Two motor drivers must be mounted low in the closed hull of a robot, as a unit that is wired on the bench and lowered in. Take the middle of the four fixing points as datum, x forward.

- Fixing points: M6 threads at (±90, ±60) in two steel floor bars, each 30 mm wide and centred on x = ±90. Threaded pillars screw into them from above and clamp this part.
- Drivers: 150 long, 44 wide, 95 high, 0.8 kg each, side by side at y = ±25. Each has a screw ear at both ends, 164 mm apart, 3 mm thick, for M4 × 8 screws.
- Room: reducers begin 127 mm behind the datum, and a battery fixing 116 mm ahead of it.
- The drivers shed heat; shocks reach 3 g.
- One per robot, 100 robots a year.

The load is small, 2 × 0.8 kg at 3 g or 47 N, so the threads and the heat decide. A flat plate of 4 mm 5052 aluminium takes an M4 thread of one diameter and leads heat to the floor bars. It is cut by laser and tapped, with no folds.

The M4 × 8 screws pass 3 mm of ear and 4 mm of plate, so 1 mm stands out below. With the drivers centred, the screws would be at x = ±82, right above the bars, and would hold the plate off them. I move both drivers 28 mm back. The screws then stand at -110 and +54, and the rear ones clear the bar by 3 mm.

The plate measures 223 × 144 mm, from x = -118 to +105, which stays inside the room at both ends. The four pillar holes are 6.6 mm.

CAD program (build123d, mm):

```python
"""Driver shelf. The middle of the four fixing points is at x = -45, y = 0; z = 0 is the underside, on the floor bars."""

import math
from build123d import *

def polar(r, angle, about=(0, 0)):
    return (about[0] + r * math.cos(math.radians(angle)), about[1] + r * math.sin(math.radians(angle)))


def heading(a, b):
    return math.degrees(math.atan2(b[1] - a[1], b[0] - a[0]))


CLEAR = {3: 3.4, 4: 4.5, 5: 5.5, 6: 6.6, 8: 9, 10: 11, 12: 13.5, 16: 17.5}
FLOOR_BAR_Y = 60
DRIVER_BARS = (-135, 45)
SHELF = 4
DRIVER, DRIVER_Y = (150, 44, 95), 25
MODULE_EAR = 7


def on_top(points, z):
    return [Location((*p, z)) for p in points]


def corners(width, height, about=(0, 0)):
    return [(about[0] + i * width / 2, about[1] + k * height / 2) for i in (-1, 1) for k in (-1, 1)]


def tangents(circles):
    """The angle of the outward normal where a string, led anticlockwise round circles (x, y, r), leaves each; a negative r is a hollow."""
    return [heading(a, b) - math.degrees(math.acos((a[2] - b[2]) / math.dist(a[:2], b[:2]))) for a, b in zip(circles, [*circles[1:], circles[0]])]


def string(circles):
    turns, edges = tangents(circles), []
    for k, c in enumerate(circles):
        come, go, after = turns[k - 1], turns[k], circles[(k + 1) % len(circles)]
        sweep_angle = (go - come) % 360 if c[2] > 0 else -((come - go) % 360)
        if c[2]:
            edges.append(Edge.make_three_point_arc(*[polar(c[2], come + f * sweep_angle, c) for f in (0, 0.5, 1)]))
        edges.append(Edge.make_line(polar(c[2], go, c), polar(after[2], go, after)))
    return Wire(edges)


def wrap(*circles, plane=Plane.XY):
    """The face inside that string."""
    return plane * Face(string(circles))


def cut(tool, places):
    with Locations(*places):
        add(tool, mode=Mode.SUBTRACT)


def hole(places, d, depth):
    """Holes that run along -z of each place."""
    cut(Solid.make_cylinder(d / 2, depth, Plane((0, 0, -depth))), places)


def rounded_box(length, width, r, about=(0, 0), z=0):
    a, b, c, d = corners(length - 2 * r, width - 2 * r, about)
    return wrap((*a, r), (*c, r), (*d, r), (*b, r), plane=Plane.XY.offset(z))


PILLARS_AT = [(x, k * FLOOR_BAR_Y) for x in DRIVER_BARS for k in (-1, 1)]
DRIVERS_AT = [(sum(DRIVER_BARS) / 2 - 28, k * DRIVER_Y) for k in (-1, 1)]


def ears(size, at=(0, 0)):
    return [(at[0] + k * (size[0] / 2 + MODULE_EAR), at[1]) for k in (-1, 1)]


rear, front = DRIVER_BARS[0] - 28, DRIVER_BARS[1] + 15
with BuildPart() as shelf:
    extrude(rounded_box(front - rear, 2 * FLOOR_BAR_Y + 24, 8, ((rear + front) / 2, 0)), amount=SHELF)
    hole(on_top(PILLARS_AT, SHELF), CLEAR[6], SHELF)
    hole(on_top([p for at in DRIVERS_AT for p in ears(DRIVER, at)], SHELF), 4, SHELF)

result = shelf.part
```
